A cranked outrigger steadies the front portal of a gantry when its bridges start and brake. This part is the upright leg at its foot.

Needs, with heights from the floor:
1. Stand on a welded base plate, 400 mm square, whose top is at 45 mm.
2. Meet a sloping 200 mm square tube, wall 8 mm, that leans 30 degrees from upright. The two axes cross at 1,394 mm, and the joint is welded all round, with an 8 mm plate lapped over it on either side.
3. Give flat faces for welded fence lugs at 450 and 1,250 mm, a light curtain's lug at 450 mm, the foot of the curtain's upright stay at 1,200 mm and a stop button's plate at 1,200 mm.
4. Carry 9 kN up or down, and 2.5 kN sideways at the foot.

The machine stands indoors and needs two legs a year.

The joint at the top decides the section. A 200 mm square tube with the same 8 mm wall meets the sloping tube edge to edge, so the weld runs round without steps.

The tubes meet at 30 degrees, so I cut the top at half of that, 15 degrees. Both cut faces then have the same outline. The foot is cut square for the base plate. Along its axis the leg measures 1,394 − 45 = 1,349 mm.

Strength is ample: 2.5 kN over 1.35 m gives 3.4 kNm and 9 MPa, and the upright load adds under 2 MPa.

It is sawn from S355 tube. The low side of the mitre is at about 1,367 mm, so the upper fence lug still lands on a full flat face. Everything else welds on, and the leg needs no holes.

The model, in build123d:

```python
"""Short outrigger leg, drawn lying down: x = 0 is where the two axes cross, 1,394 above the floor, and x runs down to the foot.
The low side of the mitre is at -y."""

from collections import namedtuple
from math import cos, radians, sin
from build123d import *

Bar = namedtuple("Bar", "w h wall length start end", defaults=(0, 0))  # along x; wall 0 is solid; start and end are mitres
Slab = namedtuple("Slab", "l w t")


def polar(radius, angle, x=0, y=0):
    return x + radius * cos(radians(angle)), y + radius * sin(radians(angle))


POST = 200  # columns, outriggers and side ties, EN 10219
WALL = 8
BASE = Slab(400, 400, 25)
GROUT = Slab(380, 380, 20)  # poured under it afterwards; takes up 15 of floor error each way
FOOT_Z = GROUT.t + BASE.t
SLANT = 60
LOW_Z = 2780
OUTRIGGER_SLANT = Bar(POST, POST, WALL, 1600, -SLANT / 2, (90 - SLANT) / 2)
SLANT_RUN, SLANT_DROP = polar(OUTRIGGER_SLANT.length, SLANT)
SHORT_OUTRIGGER_LEG = Bar(POST, POST, WALL, LOW_Z - SLANT_DROP - FOOT_Z, (SLANT - 90) / 2)


def stock(bar):
    """Length of stock that holds both mitres."""
    return bar.length + (2 * bar.w if bar.start or bar.end else 0)


def profile(bar):
    """Section of a cold-formed tube or a flat, where its stock begins."""
    with BuildSketch(Plane.YZ.offset((bar.length - stock(bar)) / 2)) as sketch:
        if bar.wall:
            RectangleRounded(bar.w, bar.h, 2 * bar.wall)
            RectangleRounded(bar.w - 2 * bar.wall, bar.h - 2 * bar.wall, bar.wall, mode=Mode.SUBTRACT)
        else:
            Rectangle(bar.w, bar.h)
    return sketch.sketch


def mitre(bar):
    split(bisect_by=Plane((0, 0, 0), z_dir=(*polar(1, -bar.start), 0)), keep=Keep.TOP)
    split(bisect_by=Plane((bar.length, 0, 0), z_dir=(*polar(1, -bar.end), 0)), keep=Keep.BOTTOM)


with BuildPart() as part:
    extrude(profile(SHORT_OUTRIGGER_LEG), amount=stock(SHORT_OUTRIGGER_LEG))
    mitre(SHORT_OUTRIGGER_LEG)

result = part.part
```
